At 1,500 rpm the long sides of an alternator's field coils try to bulge away from their poles. A brace in the gap between two neighbouring coils has to hold them. The four poles stand at right angles; distances are from the rotor's axis, or from a pole's centre plane.

- Coil sides: flat, 81.5 mm from their pole's centre plane, between 88.5 and 127.5 out. A 0.5 mm insulating liner covers them.
- Pole tips: undersides 128 out, reaching 88 from the centre plane. Neighbouring tips have opposite polarity.
- Stator bore: radius 160.
- Load: a coil side is 390 long and weighs 7.7 kg/m, so it pushes with 7.7 x 157² x 0.0685 = 13 kN/m. Two braces share each gap, 95 either side of the middle, so each takes 2.5 kN from either coil.
- Cooling air must still flow along the gap.
- The coils are in place before the braces go in.
- Eight per rotor, 2,400 a year.

Two coils push on the brace at right angles, and together they drive it outward. So its section is a V whose two flat sides take the push of the coils, and whose 6 mm shoulders catch under the pole tips. In place, the flats lie 83 mm from the pole planes, with 1 mm of packing on the liners (see below). Less the 1 mm rounding of its corner, each shoulder bears from 84 to the tip's end at 88, on 4 x 50 = 200 mm². The coil's 2.5 kN and the brace's own pull make 2.7 kN, or 14 MPa.

The section is the same all along, so the brace can slide in from the end of the rotor after winding, with 1 mm of play. That also suits an extrusion: 2,400 pieces of 50 mm are sawn from about 130 m of profile a year, with 3 mm lost at each cut, and tumbled to take off the burrs.

The room between liner and pole tip is 46 mm. Extrusions vary by some tenths of a millimetre and wound coils by more, so many braces that filled it would jam or tear their liners. The brace therefore measures 45 mm from flat to shoulder. The program draws it as it slides in, with its flats on the liners and its shoulders 127 out. Each brace is then packed out against the pole tips with resin-soaked glass felt between its flats and the liners, which also keeps it from creeping along the gap.

It is 6063-T6 aluminium because steel would lead the flux straight from one pole tip to the next. The walls are 4 mm, and the hollow leaves about 660 mm² open for the cooling air. The outermost corners stay more than 4 mm inside the stator's bore.

The part in build123d (millimetres):

```python
"""V block. Keeps the sides of two field coils from bulging at speed."""

import math
from build123d import *

POLE_W = 110
SHOE_W = 176
POLE_NECK = 128
POLE_LINER_T = 0.5
COIL_BUILD = 26
V_BLOCK_L = 50
V_BLOCK_WALL = 4
V_BLOCK_APEX = 10.5
V_BLOCK_PLAY = 1  # under the pole tips, to slide in; felt on the flats then takes it up
CUT = Mode.SUBTRACT


def plane(axis, at=0):
    return {"X": Plane.YZ.offset(at), "Y": Plane.XZ.offset(-at), "Z": Plane.XY.offset(at)}[axis]


def prism(axis, sketch, start, end, mode=Mode.ADD):
    """Extrudes a section along an axis."""
    along = {"X": Axis.X, "Y": Axis.Y, "Z": Axis.Z}[axis]
    extrude(plane(axis, start) * sketch, end - start, dir=along.direction, mode=mode)


def outline(points):
    """A polygon; a third number rounds that corner."""
    line, edges, marks = [Vector(p[:2]) for p in points], [], []
    for before, p, after, (_, _, *radius) in zip(line[-1:] + line, line, line[1:] + line, points):
        if any(radius):
            a, b = (before - p).normalized(), (after - p).normalized()
            half = math.acos(a.dot(b)) / 2
            leg, crown = radius[0] / math.tan(half), radius[0] / math.sin(half) - radius[0]
            marks.append([p + a * leg, p + (a + b).normalized() * crown, p + b * leg])
        else:
            marks.append([p])
    for corner, following in zip(marks, marks[1:] + marks):
        if len(corner) > 1:
            edges.append(Edge.make_three_point_arc(*corner))
        edges.append(Edge.make_line(corner[-1], following[0]))
    return Face(Wire(edges))


COIL_Y = POLE_W / 2 + POLE_LINER_T + COIL_BUILD


def v_line(inset, end=POLE_NECK):
    """The notch between two field coils, from one pole's tip to the next."""
    side, apex = COIL_Y + inset, COIL_Y + V_BLOCK_APEX + inset * math.tan(math.radians(22.5))
    return [(side, end), (side, apex), (apex, side), (end, side)]


def v_block_section():
    """Outline and hollow of the extrusion; its shoulders lie under the pole tips."""
    tip, shoulder, wall_y = SHOE_W / 2, POLE_NECK - V_BLOCK_PLAY, COIL_Y + POLE_LINER_T + V_BLOCK_WALL
    reach = shoulder + tip - V_BLOCK_WALL * math.sqrt(2) - wall_y
    return ([(*p, 1) for p in (*v_line(POLE_LINER_T, shoulder), (shoulder, tip), (tip, shoulder))],
            [(*p, 2) for p in ((wall_y, reach), *v_line(POLE_LINER_T + V_BLOCK_WALL)[1:3], (reach, wall_y))])


with BuildPart() as part:
    for profile, mode in zip(v_block_section(), (Mode.ADD, CUT)):
        prism("X", outline(profile), -V_BLOCK_L / 2, V_BLOCK_L / 2, mode)

result = part.part
```
